- Couples a servo's output gear to its position sensor. Any lost motion here becomes a position error.
- Datum: the floor of a pocket in the brass gear, depths toward its mouth. The pocket is 4.6 x 3.4 mm with 1.1 mm corners, 4.5 deep.
- Sensor shaft: 3 mm across, with two flats 2 mm apart and 3 mm long. It enters from the mouth, its tip at a depth of 2.3. The flats face the pocket's short ends.
- The gear is slid onto the shaft at assembly and taken off for repair. The sensor must feel no end thrust.
- Turns 95 degrees each way; the sensor's own torque is very small.
- -10 to 50 °C, some grease. One per servo, 50,000 a year.

A rigid slot would need play to assemble, and that play would show in the reading. This piece is a fork whose jaws stand 1.9 mm apart at the tips, 0.1 mm closer than the flats. Each jaw springs out by 0.05 mm and bears with about 3 N: 3 x 2,800 x 0.102 x 0.05 / 2.35³. The jaws can still slide along the flats, so no thrust builds up.

Acetal suits a small spring that slides, and it moulds in one shot. The jaws are 0.8 mm thick at the root, with 0.3 mm fillets, and spread 3.7 mm over the outside. That leaves 0.45 mm to each end of the pocket, but its rounded corners stop the jaws' edges after 0.27 mm. They need only 0.05 mm. Their mouths are bevelled to find the shaft.

The base is 1.5 mm thick and 0.08 mm larger than the pocket each way, for the press. A groove across its back holds the gate's stub clear of the pocket floor.

The model, in FreeCAD:

```python
"""Drive key. Origin: the back of its base."""

import FreeCAD as App
import Part
from FreeCAD import Vector

ROOT_R = 0.3
LEAD_IN = 0.3
POCKET_L = 4.6
POCKET_W = 3.4
POCKET_R = 1.1
KEY_L, KEY_BASE_T, KEY_PRESS = 4.4, 1.5, 0.08
JAW_W, JAW_SPAN, JAW_ROOT_GAP, JAW_LAND = 2.4, 3.7, 2.1, 0.5
JAW_GRIP = 0.1  # so much closer than the flats: each jaw bears with 3 N
KEY_GATE_W, KEY_GATE_SINK = 1.8, 0.5  # a groove in its back keeps the gate's stub off the pocket's floor
POT_FLATS = 2

gap, mouth_x = POT_FLATS - JAW_GRIP, KEY_L - LEAD_IN

base_l, base_w = POCKET_L + KEY_PRESS, POCKET_W + KEY_PRESS
key = Part.makeBox(KEY_BASE_T, base_l, base_w, Vector(0, -base_l / 2, -base_w / 2))
key = key.makeFillet(POCKET_R + KEY_PRESS / 2, [e for e in key.Edges if abs(e.CenterOfMass.x - KEY_BASE_T / 2) < 0.01])
key = key.makeChamfer(LEAD_IN, [e for e in key.Edges if abs(e.CenterOfMass.x) < 0.01])
key = key.cut(Part.makeBox(2 * KEY_GATE_SINK, KEY_GATE_W, POCKET_L, Vector(-KEY_GATE_SINK, -KEY_GATE_W / 2, -POCKET_L / 2)))

points = [(KEY_BASE_T, JAW_ROOT_GAP / 2), (mouth_x - JAW_LAND, gap / 2), (mouth_x, gap / 2), (KEY_L, gap / 2 + LEAD_IN),
          (KEY_L, JAW_SPAN / 2), (KEY_BASE_T, JAW_SPAN / 2)]
profile = Part.makePolygon([Vector(x, y, -JAW_W / 2) for x, y in points + points[:1]])
jaw = Part.Face(profile).extrude(Vector(0, 0, JAW_W))
key = key.multiFuse([jaw, jaw.mirror(Vector(0, 0, 0), Vector(0, 1, 0))]).removeSplitter()

roots = [e for e in key.Edges
         if abs(e.CenterOfMass.x - KEY_BASE_T) < 0.01 and abs(abs(e.CenterOfMass.y) - JAW_ROOT_GAP / 2) < 0.01]
key = key.makeFillet(ROOT_R, roots)

result = key
Part.show(result)
```
